- One half of the hinge on which the upper length of a mast folds down by hand. Each machine has one on the lower length and one on the upper; 600 a year.
- Datum: the mast's back face at the fold line, on its centre; x across, y out of the face, z along the mast.
- Mast face 60 mm wide, with slots at x = ±15 that take M6 nuts.
- Pin: 10 mm, along x at y = 22, z = 0.
- The knuckle fills x = -28 to 28. It includes five friction washers, 20 mm across and 1 mm thick, one in every gap between the two halves, each picked for a push fit. Against each end of the knuckle lies a thrust washer of the same size, one under the pin's head and one under the springs, which are also 20 mm across.
- Springs press the knuckle together along the pin with 2.8 kN.
- The washers' friction puts up to 30 N m about the pin into each half.
- Dry indoor use, a few folds a day.

Five washers mean six fingers, three to a half. I set them off-centre, so that one piece turned end for end fits its twin and only one leaf is made. Each finger is 8.5 mm wide: 6 × 8.5 + 5 × 1 = 56 mm. The clamp force passes straight through them, at 2,800 / 236 mm² = 12 MPa.

The section is the same all across, so the leaf is a 60 mm slice sawn from 6061 profile. Milling then cuts the finger gaps, and the pin hole is reamed in line.

The pin stands 22 mm off the mast, so the leaf is 21 mm high at the knuckle and runs down to 8 mm. Two milled pockets let the nearer screws sit on the 8 mm base and leave three ribs between knuckle and base. Where the ribs end, 30 N m on 60 × 8 mm gives at most 47 MPa. Four M6 screws at z = 24 and 72 hold it.

CAD program (CadQuery, mm):

```python
"""Hinge leaf."""

import cadquery as cq

CLEAR = {3: 3.4, 4: 4.5, 5: 5.5, 6: 6.6, 8: 9, 12: 12.3, 16: 16.3, 20: 20.3}
MAST_W = 60
SLOT_X = 15
MAST_EDGE = MAST_W / 2
LEAF_L = 90
LEAF_T = 8
KNUCKLE_D = 20
KNUCKLE_Y = 22
HINGE_PIN = 10
LEAF_RIB, LEAF_POCKET = (21, 14, 46), (13, 40)  # rib: height, length at that height, run-out
FINGER, FINGER_ROOM, HINGE_WASHER_T = 8.5, 13.5, 1
KNUCKLE_X = 3 * FINGER + 2.5 * HINGE_WASHER_T
LEAF_SCREWS = [(s * SLOT_X, z) for s in (-1, 1) for z in (24, 72)]


def leaf_blank():
    height, flat, run_out = LEAF_RIB
    return (
        cq.Workplane("YZ", origin=(-MAST_EDGE, 0, 0))
        .polyline([(0, 0), (height, 0), (height, flat), (LEAF_T, run_out), (LEAF_T, LEAF_L), (0, LEAF_L)])
        .close()
        .extrude(MAST_W)
        .moveTo(KNUCKLE_Y, 0)
        .circle(KNUCKLE_D / 2)
        .extrude(MAST_W)
    )


def finger_gaps():
    """Room for the other leaf's three fingers and for the washers."""
    width, pitch = FINGER + 2 * HINGE_WASHER_T, 2 * (FINGER + HINGE_WASHER_T)
    length, beyond = 2 * FINGER_ROOM + 2, 5
    floor = KNUCKLE_Y - KNUCKLE_D / 2 - 0.5
    return (
        cq.Workplane("XZ", origin=(0, floor, 0))
        .pushPoints([(KNUCKLE_X + width / 2 - k * pitch, -1) for k in range(3)])
        .rect(width, length)
        .pushPoints([(KNUCKLE_X + (width - beyond) / 2 - 3 * pitch, -1)])
        .rect(width + beyond, length)
        .extrude(-(KNUCKLE_Y + KNUCKLE_D - floor))
        .edges("|Y")
        .fillet(3.3)
    )


def screw_pockets():
    """Two pockets that leave three ribs."""
    width, length = LEAF_POCKET
    return (
        cq.Workplane("XZ", origin=(0, LEAF_T, 0))
        .pushPoints([(x, z + (length - width) / 2) for x, z in LEAF_SCREWS[::2]])
        .rect(width, length)
        .extrude(-(KNUCKLE_Y + KNUCKLE_D - LEAF_T))
        .edges("|Y")
        .fillet(4)
    )


pin_hole = (
    cq.Workplane("YZ", origin=(-MAST_EDGE, 0, 0))
    .moveTo(KNUCKLE_Y, 0)
    .circle(HINGE_PIN / 2)
    .extrude(MAST_W)
)
screw_holes = cq.Workplane("XZ").pushPoints(LEAF_SCREWS).circle(CLEAR[6] / 2).extrude(-LEAF_T)

result = (
    leaf_blank()
    .cut(finger_gaps())
    .cut(screw_pockets())
    .cut(pin_hole)
    .cut(screw_holes)
)
```
